This plate aligns five drives on the palm side of a robotic hand. Positions (x, z) in mm, seen from the palm, from the centreline at index-knuckle height:

- Finger drives: axes at (−31, 0), (−10, 0), (11, −1) and (31.5, −2.5), the last two fanned 7° and 12.5°, tops toward +x. Along each drive, a key 3.2 wide and 2.8 high lies 3 right of the axis, 17 to 30.5 down, and slides in from above. M2.5 screws from behind: 7.5 right, 19.5 and 27.5 down. The drive's body reaches back over the plate's top edge, 14 down, with a 1.5 fillet in the corner; its motor mount starts 3.2 behind the plate's palm face.
- Thumb drive: M3 screws at (−17.1, −72.1), (−23, −67.7); 2 mm dowels at (−21, −72.1), (−16.1, −68).
- Palm cover: M2 screws from the front at (−6.5, −55.4), (−6.5, −70), (−6.5, −77.3), (10.5, −77.3).
- Frame behind: flush M2.5 screws at (±21, −84), (−22, −35.5), (14.7, −35.5).

Cables pass below z = −82 between x = ±16. Each finger levers with up to 1.6 N m. 100 yearly.

Everything mounts on one plane, so a flat plate is enough. 6061 aluminium, 3 mm thick, takes the 2.8 mm keys without their standing out behind, and gives the M2 screws over five turns of thread.

The outline and two windows are laser-cut; the windows take out about 6 g. The four key slots are milled afterwards, because their 3.25 mm width leaves a key only 0.05 mm of play. That fit, not the screws, sets each finger's angle. The slots open at the top edge, so a finger slides in from above and its screws then find their 2.7 mm holes. Under the ring finger the edge follows the 7° fan down to a corner at (14.5, −17.4), and clears the drive's fillet by 0.3 mm. Without that corner the edge would stand 1.1 mm higher there and run up to 0.25 mm into the fillet, and the finger would not seat.

The thumb drive is placed by its two dowels, pressed into 1.98 mm holes; its screws have clearance. The frame screws are countersunk from the palm side, which leaves that face clear for the drives. Between two legs the foot is cut away up to z = −81.5, so that the cables can pass from the front to the back.

The model, in build123d:

```python
"""Chassis, drawn flat: x as seen from the palm, y up with index-knuckle height at y = 245, and the palm face at z = 3."""

import math
from build123d import *

UPPER_Z = 146.5
UPPER_T = 6
PALM_SCREWS = [(-6.5, 189.6), (-6.5, 175), (-6.5, 167.7), (10.5, 167.7)]
CHASSIS_Y, CHASSIS_T = -2.7, 3
CHASSIS_SCREWS = [(-21, 161), (21, 161), (-22, 209.5), (14.7, 209.5)]
CENTRES = 10.7
BLOCK_Z = (-14, -8.4)
BLOCK_X = 6.2
BLOCK_Y = 6.5
HEAD_X = 3.4
FORK_OUT = (-7.3, 8.7)
CUTTER_R = 1.5
TAIL_X = 10.8
TAIL_END = -30.5
TAIL_HOLES = [(8.2, -19.5), (8.2, -27.5)]
KEY_X = (2.1, 5.3)
KEY_SLOT = KEY_X[1] - KEY_X[0] + 0.05
PRESS = 0.02
FINGERS = {"Index": (-31, 245, 0, 35, 45, 14), "Middle": (-10, 245, 0, 42, 45, 20), "Ring": (11, 244, 7, 38, 42.5, 14), "Little": (31.5, 242.5, 12.5, 32, 34, 10)}
KNUCKLE_Y = -3.7
FIST = 87
DRIVE_SHIFT = -sum(FORK_OUT) / 2
GAP = 0.3
SWING_AT = (-26.6, CHASSIS_Y - BLOCK_Y - CENTRES, 181)
SWING_LEAN = 10
SWING_WORM = 4.7
THUMB_TURN = -76
JOINT_X = 17
JOINT_Z = 6.3
THUMB_RISE = 78
FOOT_SCREWS = [(-11, -10.8), (-7.7, -4.2)]
FOOT_DOWELS = [(-11.7, -6.9), (-6.8, -11)]
DOWEL = (2, 6)
CUT = Mode.SUBTRACT


def sin(degrees):
    return math.sin(math.radians(degrees))


def cos(degrees):
    return math.cos(math.radians(degrees))


def facing(at, way):
    """A place whose z points along way."""
    return Plane(at, z_dir=way).location


def bore(places, d, z0, z1, mode=CUT):
    """A round hole, or with Mode.ADD a boss, from z0 to z1 of each place."""
    add([Solid.make_cylinder(d / 2, z1 - z0, Plane((0, 0, z0))).moved(p) for p in places], mode=mode)


def taper(places, d0, d1, z0, z1, mode=CUT):
    add([Solid.make_cone(d0 / 2, d1 / 2, z1 - z0, Plane((0, 0, z0))).moved(p) for p in places], mode=mode)


def countersink(places, d, head, depth):
    bore(places, d, -depth, 0)
    taper(places, d, head + 0.1, -(head + 0.1 - d) / 2, 0)


def outline(*corners, mode=Mode.ADD):
    """A polygon in the open sketch; a third number rounds that corner."""
    face = Face(Wire.make_polygon([c[:2] for c in corners]))
    for corner in corners:
        if len(corner) > 2:
            face = face.fillet_2d(corner[2], [face.vertices().sort_by_distance((*corner[:2], 0))[0]])
    add(face, mode=mode)


UPPER_TOP = UPPER_Z + UPPER_T
KNUCKLE = {name: Pos(x, KNUCKLE_Y, z) * Rot(0, fan, 0) for name, (x, z, fan, *_) in FINGERS.items()}
SWING_AXIS = Pos(*SWING_AT) * Rot(0, SWING_LEAN, 0)  # it leans toward the middle finger, so that the thumb opposes index and middle together
ROOT = SWING_AXIS * Rot(0, 0, THUMB_TURN - 90)
JOINT = Plane((JOINT_X, 0, JOINT_Z), x_dir=(0, 1, 0), z_dir=(-cos(THUMB_RISE), 0, -sin(THUMB_RISE))).location
SWING = SWING_AXIS * Plane((0, 0, SWING_WORM), x_dir=(0, 0, 1), z_dir=(-1, 0, 0)).location
FLEX = ROOT * JOINT
DRIVES = {**{name: (at * Pos(DRIVE_SHIFT, 0, 0), 90 + FIST) for name, at in KNUCKLE.items()}, "Swing": (SWING, THUMB_TURN - 180), "Flex": (FLEX, THUMB_RISE - 90)}
TAIL_FACE = CHASSIS_Y - KNUCKLE_Y
TAIL_TAPS = [facing((x, TAIL_FACE, z), (0, 1, 0)) for x, z in TAIL_HOLES]
TAIL_SEATS = [DRIVES[name][0] * p * Pos(0, 0, CHASSIS_T) for name in FINGERS for p in TAIL_TAPS]
FOOT_TAPS, FOOT_PINS = ([facing((x, CENTRES + BLOCK_Y, z), (0, 1, 0)) for x, z in holes] for holes in (FOOT_SCREWS, FOOT_DOWELS))
SWING_SEATS, DOWEL_SEATS = ([SWING * p * Pos(0, 0, CHASSIS_T) for p in holes] for holes in (FOOT_TAPS, FOOT_PINS))


def point(at, *xyz):
    return (at * Pos(*xyz)).position


def chassis_holes():
    """Places (x, z) of the chassis's plain holes, by diameter: for the swing housing's dowels, and for the screws of fingers and swing."""
    return {d: [(p.position.X, p.position.Z) for p in places] for d, places in ((DOWEL[0] - PRESS, DOWEL_SEATS), (2.7, TAIL_SEATS), (3.2, SWING_SEATS))}


def on_chassis(name, x, z):
    at = point(DRIVES[name][0], x, 0, z)
    return (at.X, at.Z)


def key_slots():
    """Mouth and end of each finger's slot."""
    return [[on_chassis(name, sum(KEY_X) / 2, z) for z in (BLOCK_Z[0], TAIL_END)] for name in FINGERS]


def chassis_blank():
    top, foot = BLOCK_Z[0] - CUTTER_R - GAP, UPPER_TOP + 2.5
    # The top edge follows each drive's fan, clear of its fillet
    crest = [on_chassis(name, x, top) for name, x in (("Little", TAIL_X + 0.5), ("Little", -BLOCK_X), ("Ring", BLOCK_X), ("Ring", -BLOCK_X), ("Middle", BLOCK_X), ("Index", -HEAD_X))]
    with BuildPart() as blank:
        with BuildSketch():
            outline((16.5, foot, 1), (25, foot, 1), (25, 195, 5), (*on_chassis("Little", TAIL_X + 0.5, TAIL_END - 3), 5), *crest, (crest[-1][0], 209, 5), (-29, 198, 5), (-29, 175.2, 2), (-26.2, 175.2),
                    (-25, foot, 1), (-16.5, foot, 1), (-16.5, 163.5, 3), (16.5, 163.5, 3))
            outline((-15, 195, 3), (-5, 195, 3), (-5, 208, 3), (-15, 208, 3), mode=CUT)
            outline((-1, 173, 3), (19, 173, 3), (19, 202, 3), (-1, 202, 3), mode=CUT)
        extrude(amount=CHASSIS_T)
    return blank.part


with BuildPart() as chassis:
    add(chassis_blank())
    with BuildSketch():
        for mouth, end in key_slots():
            SlotCenterPoint(mouth, end, KEY_SLOT)
    extrude(amount=CHASSIS_T, mode=CUT)
    for d, spots in {2: PALM_SCREWS, **chassis_holes()}.items():
        bore([Pos(*p) for p in spots], d, 0, CHASSIS_T)
    countersink([Pos(*p, CHASSIS_T) for p in CHASSIS_SCREWS], 2.7, 5.6, CHASSIS_T)

result = chassis.part
```
